- Latches a lift-off centrifuge rotor to its drive head; two work opposite each other, half a turn apart. 5,000 a year.
- Datum: the rotor's axis, and the floor the pawl slides on as z = 0. A cap lies at z = 6.1.
- Pivot: a 7.97 mm pin at 15 mm radius, at 90°.
- Rotor: a 22.1 mm radius bore must pass the withdrawn pawl. Above its edge a groove 26.5 mm in radius has a floor that rises outward at 10°, from z = 0.16 at 22.1 mm radius. Below the bore the rotor's hub widens in a cone to 29.5 mm radius, which pushes the nose in as the rotor is lowered.
- Release: a pointed rod comes down the axis and widens to 5 mm radius.
- Spring: 3.6 mm across, pushes toward the axis along the 135° line, from 9 mm radius.
- Posts 8.4 mm wide stand at 135° and 315°, from 13.5 mm radius outward.
- At 4,700 rpm the pawl should draw the rotor down, by an estimated 100 N, and not slip back.

One flat lever does three jobs: its nose latches, its spur meets the release rod, and a flat takes the spring. The outline is the same through the thickness, which suits sintering at 5,000 a year. The faces are then ground to 6 mm, for 0.1 mm of play under the cap.

The nose reaches 25 mm radius, so it overlaps the rotor's 22.1 mm bore by 2.9 mm and stays 1.5 mm short of the groove's wall. Its underside is bevelled at 10° to match the groove. As spinning throws the nose out, it climbs the slope and presses the rotor down. It locks if friction on its two faces exceeds tan 5°, or 0.09.

The spur's face lies 1.6 mm from the axis. The rod pushes it out to 5 mm, and 3.4 mm at a 15 mm lever turns the pawl by 13°. That brings the whole nose inside 22 mm, so the rotor comes free.

The 8.08 mm eye turns freely on its pin.

The part in CadQuery (millimetres):

```python
"""Pawl. The rod pushes the spur aside, which swings the nose in; the hub's cone is the nose's lead-in. Spinning drives the bevelled nose up the ramp."""

from math import cos, radians, sin, tan
import cadquery as cq


def polar(r, angle):
    return r * cos(radians(angle)), r * sin(radians(angle))


PAWL_T = 6
PAWL_PIVOT = 15
NOSE_OUT = 25
SPUR = 1.6
RAMP_FROM, RAMP_ANGLE = 21.5, 10  # the pawls' noses wedge on a ramp in the hub, flat enough to lock itself
PIN_D = 8
POST_ANGLE = 135
PAWL_SEAT = 9
HUB_R = 37


def turned(points):
    """A solid of revolution about z through points (radius, z)."""
    return cq.Workplane("XZ").polyline(points).close().revolve(360, (0, 0, 0), (0, 1, 0))


PIVOTS = [(0, PAWL_PIVOT), (0, -PAWL_PIVOT)]


def ramp_z(r):
    """The ramp's height over the pawls' underside."""
    return (r - RAMP_FROM) * tan(radians(RAMP_ANGLE))


def pawl_bevel():
    return turned([(RAMP_FROM, 0), (HUB_R, 0), (HUB_R, ramp_z(HUB_R))])


def eye(angle):
    """A point on the round end about the pivot."""
    x, y = polar(6.5, angle)
    return PIVOTS[0][0] + x, PIVOTS[0][1] + y


seat_x, seat_y = polar(PAWL_SEAT, POST_ANGLE)
pawl = (
    cq.Workplane("XY")
    .moveTo(*polar(NOSE_OUT, 8))
    .threePointArc(polar(NOSE_OUT, 19.5), polar(NOSE_OUT, 31))
    .lineTo(*eye(70))
    .threePointArc(eye(125), eye(180))
    .lineTo(seat_x + 1.8, seat_y + 1.8)
    .lineTo(seat_x - 1.8, seat_y - 1.8)
    .lineTo(-SPUR - 4, -2)
    .lineTo(-SPUR, -2)
    .lineTo(-SPUR, 8.5)
    .lineTo(8, 8.5)
    .lineTo(15, 4)
    .close()
    .moveTo(*PIVOTS[0])
    .circle(PIN_D / 2 + 0.04)
    .extrude(PAWL_T)
    .cut(pawl_bevel())
)

result = pawl
```
